A small survey boat has two hollow floats. Each needs a cross wall near the bow that supports the deck and holds buoyancy foam. Measure from the float's centreline and the keel's underside (z = 0).

- Hull inside, the accurate face: flat floor at z 2.5, ±29 mm; then 30° up to a corner at ±91, z 38, rounded 47.5; sides lean out 3°. The outboard side ends at z 121; the inboard one rounds over from z 121 into a level floor at z 137.5.
- Deck underside: z 216 from 30 mm inboard up to the centreline, falling 30° outboard of it. Further inboard it rises into a deckhouse. At the outboard side its skirt hangs outside the hull, its inner face 100 mm from the centreline at z 121 and 98 mm at z 160. Both shells are ASA, and the wall is bonded to them.
- A level sheet at z 137.5 to 139 has a slot 3.3 mm wide, running from 86 to 96 mm inboard and open towards the float. The wall drops into it from above.
- Foam blocks ±82 mm wide, from z 42 up on the fore face and z 45 on the aft face, are glued to both faces and lift with about 42 N when flooded.
- Bilge water must pass along the floor.
- 120 a year.

The wall has to find its own place in a formed shell and still leave room for glue. I rout it from 3 mm ABS, which enters the 3.3 mm slot and bonds to ASA. A laser would melt the edges and drive hydrogen cyanide out of the ABS; a 3 mm cutter only rounds the corners at the feet of the lands, within the glue gap.

Six lands, each 14 mm wide, come within 0.1 mm of the shells: two on the floor, two under the deck and one at each side. They seat the wall on the hull's accurate inside and carry the deck. Elsewhere along the hull's inside and the deck's underside the edge stands 1.5 mm back, so that adhesive can fill the gap. Above z 121 both side edges stand further off and stay dry: outboard it is 4 to 6 mm to the deck's skirt, and inboard the hull rounds away.

A half-round notch of 8 mm radius at the floor lets bilge water through. The middle carries little, so a window of 130 × 115 mm with 25 mm corners saves about 45 g. It leaves 17 mm of glue face at each side of the foam.

The model, in build123d:

```python
"""Fore bulkhead of the starboard float. Its inner edge drops into the slot in the level sheet.
x runs outboard from the boat's middle, so the float's centreline is at x 186; y runs up from the keel's underside."""

import math
from build123d import *

HALF_BEAM = 289
FLOAT_Y = 186
DECK_Z, CREASE_Z, SHOULDER_Y = 214, 160, 195
KNEE_R, CREASE_R = 50, 7
SHEER = ((-50, 204), (90, 220), (1050, 213))
SIDE_RIM, BOW_RIM = (283, 99), (FLOAT_Y, 149)  # y and z between which the skirt's edge sweeps up
DECK_WALL = 2.6
HULL_WALL = 2.5
LAP, HULL_DRAFT, GLUE_LINE = 22, 3, 0.1
HULL_TOP = BOW_RIM[1] + LAP
FLOAT_HALF = 100.5
KEEL_HALF = 30
DEADRISE = 30
BILGE_R = 50
BULKHEAD_X, FORE_BULKHEAD_T, BULKHEAD_T, LIMBER_R = (288, 894), 3, 6, 8
GLUE_GAP, LAND_W, LAND_AT, LAND_Z = 1.5, 14, 20, 90  # round the bulkheads
WINDOW_HALF, WINDOW_Z, WINDOW_R = 65, (45, 160, 112), 25  # the window's sill and head; the third value is for another wall, further aft
SIDES = (-1, 1)  # port, starboard
SHOULDER_ANGLE = math.degrees(math.atan2(DECK_Z - CREASE_Z, HALF_BEAM - SHOULDER_Y))
SHEER_ANGLE = math.degrees(math.atan2(SHEER[1][1] - SHEER[2][1], SHEER[2][0] - SHEER[1][0]))


def tan(degrees):
    return math.tan(math.radians(degrees))


def cos(degrees):
    return math.cos(math.radians(degrees))


def sin(degrees):
    return math.sin(math.radians(degrees))


def outline(corners, z=0):
    """A flat face through counter-clockwise corners (x, y, radius)."""
    arcs, edges = [], []
    for k, (x, y, r) in enumerate(corners):
        here = Vector(x, y, z)
        back, on = ((Vector(*corners[j % len(corners)][:2], z) - here).normalized() for j in (k - 1, k + 1))
        half = back.get_angle(on) / 2
        arcs.append((here + back * (r / tan(half)), here + (back + on).normalized() * (r / sin(half) - r), here + on * (r / tan(half))))
    for k, arc in enumerate(arcs):
        if corners[k][2]:
            edges.append(Edge.make_three_point_arc(*arc))
        edges.append(Edge.make_line(arc[2], arcs[(k + 1) % len(arcs)][0]))
    return Face(Wire(edges))


def deck_seat(x, y=0):
    """On the deck's top aft of its crest, z out of it."""
    return Location((x, y, SHEER[1][1] - (x - SHEER[1][0]) * tan(SHEER_ANGLE)), (0, SHEER_ANGLE, 0))


def bilge(inset=0):
    """Half width and height of the corner in which a float's bottom meets its side, inset from the outside."""
    side = FLOAT_HALF - HULL_TOP * tan(HULL_DRAFT) - inset / cos(HULL_DRAFT)
    bottom = KEEL_HALF - inset / sin(DEADRISE)
    z = (side - bottom) / (1 / tan(DEADRISE) - tan(HULL_DRAFT))
    return side + z * tan(HULL_DRAFT), z


def bulkhead_outline(x, gap):
    """Across the starboard float, a gap clear of hull and deck; x is the boat's y, y its z."""
    inset = HULL_WALL + gap
    keel, (side, side_z) = KEEL_HALF - inset * tan(DEADRISE / 2), bilge(inset)
    deck_z = deck_seat(x + BULKHEAD_T).position.Z
    top, knee_y = deck_z - DECK_WALL - gap, SHOULDER_Y - (deck_z - DECK_Z) / tan(SHOULDER_ANGLE) - (DECK_WALL + gap) * tan(SHOULDER_ANGLE / 2)
    eave_y = FLOAT_Y + side + (SIDE_RIM[1] + LAP - side_z) * tan(HULL_DRAFT)
    return outline([(FLOAT_Y - keel, inset, 0), (FLOAT_Y + keel, inset, 0), (FLOAT_Y + side, side_z, BILGE_R - inset), (eave_y, SIDE_RIM[1] + LAP, 0),
                    (eave_y, top - (eave_y - knee_y) * tan(SHOULDER_ANGLE), CREASE_R), (knee_y, top, KNEE_R - DECK_WALL),
                    (FLOAT_Y - side - (top - side_z) * tan(HULL_DRAFT), top, CREASE_R), (FLOAT_Y - side, side_z, BILGE_R - inset)])


def bulkhead_sketch(x, window_head):
    """Six lands seat it on the hull's tooled inside and carry the deck; between them runs a gap for the adhesive."""
    with BuildSketch() as plan:
        with Locations(*((FLOAT_Y + s * LAND_AT, 0) for s in SIDES)):
            Rectangle(LAND_W, 3 * DECK_Z)
        with Locations((FLOAT_Y, LAND_Z)):
            Rectangle(3 * FLOAT_HALF, LAND_W)
        add(bulkhead_outline(x, GLUE_LINE), mode=Mode.INTERSECT)
        add(bulkhead_outline(x, GLUE_GAP))
        with Locations((FLOAT_Y, HULL_WALL)):
            Circle(LIMBER_R, mode=Mode.SUBTRACT)
        with Locations((FLOAT_Y, (WINDOW_Z[0] + window_head) / 2)):
            RectangleRounded(2 * WINDOW_HALF, window_head - WINDOW_Z[0], WINDOW_R, mode=Mode.SUBTRACT)
    return plan.sketch


plan = bulkhead_sketch(BULKHEAD_X[0], WINDOW_Z[1])
with BuildPart() as bulkhead:
    extrude(plan, FORE_BULKHEAD_T / 2, both=True)

result = bulkhead.part
```
